This is the fixed body of a robot's shoulder drive, peak torque 229 N m; four a year. On the joint axis, with the output face as z = 0, it holds:

- a gear stack 85 mm across, seated at z = -50 by twelve M4 screws on 75 mm
- a stator of 69.09 × 30 mm, ending at z = -85.5, shrunk in
- a 26 × 5 mm bearing at z = -92.8 to -87.8
- an 80 mm brake on z = -93, with three M3 screws on 74 mm
- a heat bridge on z = -94, with two M2.5 screws on 86 mm, 38° either side of the motor's lead

A cap 116 mm across closes the rear at z = -120.5, with three M2.5 screws on 108 mm. In front of z = -71.5 a ring with a 91 mm bore turns round the body. The arm's fork bears 52 mm from the axis, with two M8 screws at z = -79.5, 16 mm either side. Cable plugs need an opening of 31 × 9 mm behind the brake. The motor's 3.5 mm lead passes the brake 45 mm from the axis, opposite the fork.

Gear, stator and bearing must share one axis, so I turn the rear first and then bore all the seats in one chucking. 6061 machines well and leads the motor's heat away.

The turning ring leaves room for a 90 mm nose, so the wall round the gear is 2.5 mm. Behind z = -72 the body steps out to 116 mm. The stator's seat is 69.00 mm, which leaves 0.09 mm to shrink. The bearing's seat is open to the rear, so the bearing can go in after the hot housing has cooled.

A flat milled 52 mm from the axis is 51 mm wide and takes the fork. At 229 N m the more heavily loaded M8 sees about 5.2 kN, well below a usual preload of 17 kN. The two M8 core holes stop at 18 mm, with 16 mm of thread cut by a bottoming tap; the fork's screws enter 15 mm. With 17 mm of thread and the usual three pitches beyond it, the holes would be 20.75 mm deep and break 0.8 mm into the stator's seat; at 18 mm, even the drill's point leaves 1.2 mm of wall. The plug window has round corners and goes through the 7 mm rear wall.

CAD program (build123d, mm):

```python
"""Barrel housing 25."""

from math import cos, radians, sin
from types import SimpleNamespace
from build123d import *

PITCH = {2: 0.4, 2.5: 0.45, 3: 0.5, 4: 0.7, 5: 0.8, 6: 1, 8: 1.25, 10: 1.5}
CLEAR = {2: 2.4, 2.5: 2.9, 3: 3.4, 4: 4.5, 5: 5.5, 6: 6.6, 8: 9, 10: 11}
LEAD_IN = 0.5
ROTOR_FLOAT = 0.2
SEAT_R = 12.995


def circle(d, count, start=0):
    return [(d / 2 * cos(radians(start + 360 * k / count)), d / 2 * sin(radians(start + 360 * k / count))) for k in range(count)]


def grid(xs, ys):
    return [(x, y) for x in xs for y in ys]


def both(v):
    return (-v, v)


def turn(spot, angle):
    return (spot[0] * cos(radians(angle)) - spot[1] * sin(radians(angle)), spot[0] * sin(radians(angle)) + spot[1] * cos(radians(angle)))


def mirrored(spot):
    return [(-spot[0], spot[1]), spot]


BOSS_THICK = 3
TUBE_FLANGE = 4
SHAFT_END = 16
SHIELD_FLANGE = 4
SHIELD_LONG = 9
WEB, REAR_ROOM, REAR_WALL = 6.5, 27.5, 7
BRAKE_LONG = 12
BRAKE_PILOT = 1
SLEEVE_LONG = 5
LEAD_CHANNEL, LEAD_CHANNEL_DEEP = 14, 12
PORT = (31, 9, 3.5)
PORT_AT = 6
PORT_ANGLE = 135
OUTPUT_LAND = 4
SINK_FOOT = 6
SINK_SCREW_ANGLE = 38
FLAT_DEEP = 2.5
SPIGOT_LONG = 12
SPIGOT_SCREW_AT = 7
RADIAL_SINK = 0.3


def drive_size(n, **given):
    """cup: the reducer's length from the flexspline's face to the circular spline's back; its wave generator is solid, without a coupling.
    Boss, lip, spline and their holes are those of the stock cup set CSF-25-2A."""
    s = SimpleNamespace(n=n, r=given["od"] / 2, **given)
    s.nose = s.gear + 5
    s.pilot = min(s.bore, SHAFT_END)
    s.z_boss = -s.inner_long - BOSS_THICK
    s.z_clamp = s.z_boss - TUBE_FLANGE
    s.z_shield = -s.inner_long - s.cup
    s.z_spline = s.z_shield + s.spline
    s.z_stator = s.z_shield - SHIELD_LONG - 0.5
    s.z_web = s.z_stator - s.stator_long - 1
    s.z_brake = s.z_web - WEB
    s.z_bearing = s.z_brake + ROTOR_FLOAT
    s.z_board = s.z_brake - BRAKE_LONG - SLEEVE_LONG
    s.z_rear = s.z_brake - REAR_ROOM
    s.z_middle = s.z_rear + s.half  # the middle of a barrel
    s.z_step = s.z_middle - s.ring - 0.5
    s.z_flange = s.z_rear + 45.5
    s.z_gear_screws = -1 - s.gear_m
    s.floor = OUTPUT_LAND + s.out_m + 0.5
    s.flat = s.r - FLAT_DEEP
    s.room = s.od - 2 * REAR_WALL
    s.lead_r = max(s.stator / 2 + 3 * s.tail, s.brake / 2 + s.tail)  # the motor's lead passes the brake here
    s.gear_screws = circle(s.gear_pcd, 12, 15)
    s.boss_screws = circle(s.boss_pcd, s.boss_places)
    s.boss_pins = circle(s.pin_pcd, 2, 180 / s.boss_places)
    s.out_screws = [spot for spot in circle(s.out_pcd, s.out_places, 90) if abs(spot[0]) > 1]  # none on the y axis, where the dowels sit
    s.out_dowels = circle(s.out_pcd, 2, 90)
    s.flange_screws = circle((s.od + s.nose) / 2, 6, 30)
    s.brake_screws = circle(s.brake - 6, 3, 75)
    s.sink_screws = [turn(((s.brake + SINK_FOOT) / 2, 0), a) for a in both(SINK_SCREW_ANGLE)]
    s.cap_screws = circle(s.od - 8, 3, 90)
    s.foot_screws = grid([s.ring + s.foot_m], both(s.foot_y))  # the fork's foot on the housing takes the drive's torque
    s.ring_screws = grid([-s.ring - 6.5], both(2 * s.link_m))
    s.tongue_screws = grid(both(s.ring / 2), both(s.ring / 2 - 1))
    s.tongue_dowels = mirrored((s.ring - 4.5, 0))
    return s


S25 = drive_size(25, od=116, gear=85, gear_pcd=75, gear_m=4, gear_screw=55, inner=62, inner_long=12, bearing=18.5, cup=34, spline=10, spline_d=85, lip=(67, 3),
                 boss=40, bore=20, boss_pcd=30, boss_places=8, boss_m=6, boss_screw=16, pin_pcd=34, pin=(4, 10), tube=12,
                 out_pcd=48, out_places=12, out_m=5, out_thread=10, out_dowel=6, stator=69, stator_long=30, shrink=0.09, rotor=40, tail=3.5, brake=80,
                 half=69, ring=20, link_m=5, foot=52, foot_m=8, foot_y=16, fork_d=96, fork_at=74, tongue_m=6, tongue_d=106, tongue_at=80, spigot_screws=12,
                 grams=(480, 420, 260, 85))
TOP = (Align.CENTER, Align.CENTER, Align.MAX)


def broken(outline, size):
    """An outline of (r, z) with a chamfer at each square outside corner; a third number is that corner's own chamfer."""
    points = [Vector(p[0], p[1]) for p in outline]
    way = sum(a.cross(b).Z for a, b in zip(points, points[1:] + points[:1]))
    out = []
    for k, (p, given) in enumerate(zip(points, outline)):
        back, on = points[k - 1] - p, points[(k + 1) % len(points)] - p
        square = abs(back.dot(on)) < 1e-9 and on.cross(back).Z * way > 0 and p.X > 0
        c = given[2] if len(given) > 2 else min(size, 0.3 * back.length, 0.3 * on.length) * square
        out += [p + back.normalized() * c, p + on.normalized() * c] if c else [p]
    return [(p.X, p.Y) for p in out]


def turned(outline, lead_in=LEAD_IN, mode=Mode.ADD):
    with BuildSketch(Plane.XZ) as section:
        Polygon(*broken(outline, lead_in), align=None)
    revolve(section.sketch, Axis.Z, mode=mode)


def block(xs, ys, zs, mode=Mode.ADD):
    with Locations((sum(xs) / 2, sum(ys) / 2, sum(zs) / 2)):
        Box(abs(xs[1] - xs[0]), abs(ys[1] - ys[0]), abs(zs[1] - zs[0]), mode=mode)


def rounded(plane, corners):
    """The sketch of an outline; a third number rounds that corner."""
    with BuildSketch(plane) as outline:
        Polygon(*[c[:2] for c in corners], align=None)
        for c in corners:
            if len(c) > 2 and c[2]:
                fillet(outline.vertices().sort_by_distance((*c[:2], 0))[0], c[2])
    return outline.sketch


def oblong(us, vs, r=0):
    return [(us[0], vs[0], r), (us[1], vs[0], r), (us[1], vs[1], r), (us[0], vs[1], r)]


def on(face, at, spots=((0, 0),)):
    """Places on a face that looks along "+X", "-Z" and so on; spots are in the other two coordinates, in their order."""
    k, sign = "XYZ".index(face[1]), 1 if face[0] == "+" else -1
    turn = [(0, 90 * sign, 0), (-90 * sign, 0, 0), (90 - 90 * sign, 0, 0)][k]
    return [Location((*spot[:k], at, *spot[k:]), turn) for spot in spots]


def radial(r, z, angles):
    return [Rot(0, 0, a) * Location((r, 0, z), (0, 90, 0)) for a in angles]


def drilled(places, d, depth):
    with Locations(*places):
        Cylinder(d / 2, depth, align=TOP, mode=Mode.SUBTRACT)


def tapped(places, m, depth):
    """A blind thread, with its core hole three pitches deeper."""
    drilled(places, m, depth)
    drilled(places, m - PITCH[m], depth + 3 * PITCH[m])


def countersunk(places, m, sink, depth):
    """For an ISO 10642 head that lies sink below the face."""
    r = 1.12 * m + sink
    with Locations(*places), Locations(Rot(0, 0, 90)):
        Cone(CLEAR[m] / 2, r, r - CLEAR[m] / 2, align=TOP, mode=Mode.SUBTRACT)
        Cylinder(CLEAR[m] / 2, depth, align=TOP, mode=Mode.SUBTRACT)


def spigot_angles(count):
    return [360 * (k + 0.5) / count for k in range(count)]


def port(s):
    return radial(s.r, s.z_rear + PORT_AT, [PORT_ANGLE])[0]


def lead_channel(s):
    """From inside the stator's seat to beyond the brake's rim."""
    return s.stator / 2 - 4, s.lead_r + 3


def foot_end(s):
    return s.z_middle - s.fork_d / 2 - 0.5


def housing_rear(s, kind):
    return s.z_rear - SPIGOT_LONG * (kind == "roll")


s = S25
kind = "barrel"
spigot_screws = 0

rear, step = housing_rear(s, kind), s.z_step if kind == "barrel" else s.z_flange
ledge, mouth, pilot = s.z_shield - SHIELD_FLANGE, -s.inner_long, s.z_brake - BRAKE_PILOT
wider = [(s.spline_d / 2, s.z_spline - 0.5), (s.gear / 2, s.z_spline - 0.5)] if s.gear > s.spline_d else []
with BuildPart() as p:  # the rear bearing's seat is open to the back, where the brake closes it
    turned([(s.gear / 2, mouth), (s.nose / 2, mouth), (s.nose / 2, step), (s.r, step), (s.r, rear), (s.room / 2, rear), (s.room / 2, pilot),
            (s.brake / 2, pilot), (s.brake / 2, s.z_brake), (SEAT_R, s.z_brake), (SEAT_R, s.z_web), (s.stator / 2 - 1.5, s.z_web),
            (s.stator / 2 - 1.5, s.z_web + 1), (s.stator / 2, s.z_web + 1), (s.stator / 2, ledge), (s.spline_d / 2, ledge), *wider])
    tapped(on("+Z", ledge, s.gear_screws), s.gear_m, ledge - s.z_gear_screws + s.gear_screw + 1.5)
    tapped(on("-Z", s.z_brake, s.brake_screws), 3, 7)
    tapped(on("-Z", pilot, s.sink_screws), 2.5, 5)
    with BuildSketch(Plane.XY.offset(pilot)) as channel, Locations((sum(lead_channel(s)) / 2, 0)):
        SlotOverall(lead_channel(s)[1] - lead_channel(s)[0], LEAD_CHANNEL)
    extrude(channel.sketch, BRAKE_PILOT + LEAD_CHANNEL_DEEP, mode=Mode.SUBTRACT)
    extrude(rounded(Plane(port(s)), oblong(both(PORT[1] / 2), both(PORT[0] / 2), PORT[2])), -REAR_WALL - 4, mode=Mode.SUBTRACT)
    if kind == "roll":
        countersunk(radial(s.r, rear + SPIGOT_SCREW_AT, spigot_angles(spigot_screws)), 4, RADIAL_SINK, REAR_WALL + 1)
    else:
        tapped(on("-Z", rear, s.cap_screws), 2.5, 7)
    if kind == "barrel":
        block((-s.r, -s.foot), both(s.r), (foot_end(s), step), Mode.SUBTRACT)
        fork_places = on("-X", -s.foot, [(y, s.z_middle - z) for z, y in s.foot_screws])
        drilled(fork_places, s.foot_m, 2 * s.foot_m)
        drilled(fork_places, s.foot_m - PITCH[s.foot_m], 2 * s.foot_m + 2)  # for a bottoming tap: the core holes stop short of the stator's seat
    if kind == "flange":
        tapped(on("+Z", step, s.flange_screws), 5, 9.5)

result = p.part
```
